Electrics, battery and oil pump lie in the middle bay of a lifting carrier, under its deck. Cover them so that a fitter reaches the fuses with the deck down; 200 a year.

Coordinates are from the carrier's centre, heights from the floor. Ledges at height 310 run along both sides, from x = ±470 to ±502, with M5 threads at x = ±485, y = ±20 and ±240. They are folded on separate side panels, so they may be half a millimetre out. Beams at x = ±280 give support at the same height, on fingers 37 wide at y = 0 and ±380; between these they are 45 lower. Neighbouring covers begin at y = ±380.5. The lowered deck's ribs hang at 337. The deck has a 240 hole in its centre. The fuse block stands under the hole's edge, at y = 110, and the main fuse beside it, at x = 138.

A camera in the centre looks up. Its window is a 186 mm disc, 4 thick, laid on your cover with four M5 screws on a 164 circle, at 45° to the axes. Dust and drips must stay out.

The deck stays down, so the cover has to leave sideways through the 25 mm between its top and the ribs. A flat sheet does that; a folded rim would use up the gap. It is 2 mm DC01, laser-cut and powder coated, about 11.6 kg. Once it is out, the fitter reaches down to the fuses through the deck's 240 hole, beside the camera.

It measures 994 × 759, 5 inside the ledges' outer edges and 1 from each neighbour. It has no slots, so the sheet itself lets no drips through to the electrics.

Eight 6.5 holes for M5 screws allow for ledges that are a little out of place. In the centre is a 140 opening for the camera, which the 186 disc overlaps by 23. Four 6.4 holes round it take clinch nuts, so the window is screwed on from above. If the disc lay dry on the sheet, water could creep under it to the opening. So it lies on a ring of 1 mm self-adhesive closed-cell foam, 186 outside and 140 inside, stuck to the sheet after coating. The ring's four holes are only 4 mm, so that the foam closes round the M5 screws. These are drawn up evenly until the foam is about half as thick; more would bend the disc. With button heads they reach up to 320 at most, 17 below the ribs.

A sheet this size can't be tumbled. Its edges are to be brushed round on both faces, because hands grip them. Corners have a 3 mm radius.

The part in FreeCAD (millimetres):

```python
"""Centre cover."""

from math import cos, radians, sin

import FreeCAD as App
import Part
from FreeCAD import Vector


def grid(xs, ys):
    return [(x, y) for x in xs for y in ys]


def pm(*values):
    """Each value on both sides of zero."""
    return [side * v for v in values for side in (-1, 1)]


def polar(r, angle):
    return r * cos(radians(angle)), r * sin(radians(angle))


def bolt_circle(d, count, start=0):
    return [polar(d / 2, start + 360 * k / count) for k in range(count)]


SLACK_HOLE = {5: 6.5, 6: 7.5, 8: 10}  # by thread size, with room for a mate that is a little out of place
SHEET = 2
UPPER_X = 502
COVER_INSET = 5
SEAM_GAP = 0.5
COVER_SCREW_X = 485
CLINCH_D = 6.4
PANEL_HOLES_Y = pm(20, 240, 460)
COVER_SEAM_Y = 380
CENTRE_HOLES = grid(pm(COVER_SCREW_X), [y for y in PANEL_HOLES_Y if abs(y) < COVER_SEAM_Y])
GLASS_OPENING = 140
GLASS_HOLES = bolt_circle(164, 4, 225)


def holes(d, at):
    return [Part.makeCylinder(d / 2, SHEET + 2, Vector(x, y, -1)) for x, y in at]


def make_centre_cover():
    """One flat sheet over electrics, battery and oil pump. It slides out sideways under the lowered deck. z = 0 is its underside, at height 310."""
    x = UPPER_X - COVER_INSET
    y = COVER_SEAM_Y - SEAM_GAP
    sheet = Part.makeBox(2 * x, 2 * y, SHEET, Vector(-x, -y, 0))
    sheet = sheet.makeFillet(3, [e for e in sheet.Edges if e.BoundBox.ZLength > SHEET / 2])
    cutters = holes(SLACK_HOLE[5], CENTRE_HOLES)
    cutters += holes(GLASS_OPENING, [(0, 0)])  # for the camera that looks up
    cutters += holes(CLINCH_D, GLASS_HOLES)  # for the window, which lies on a ring of 1 mm foam
    return sheet.cut(cutters)


result = make_centre_cover()
Part.show(result)
```
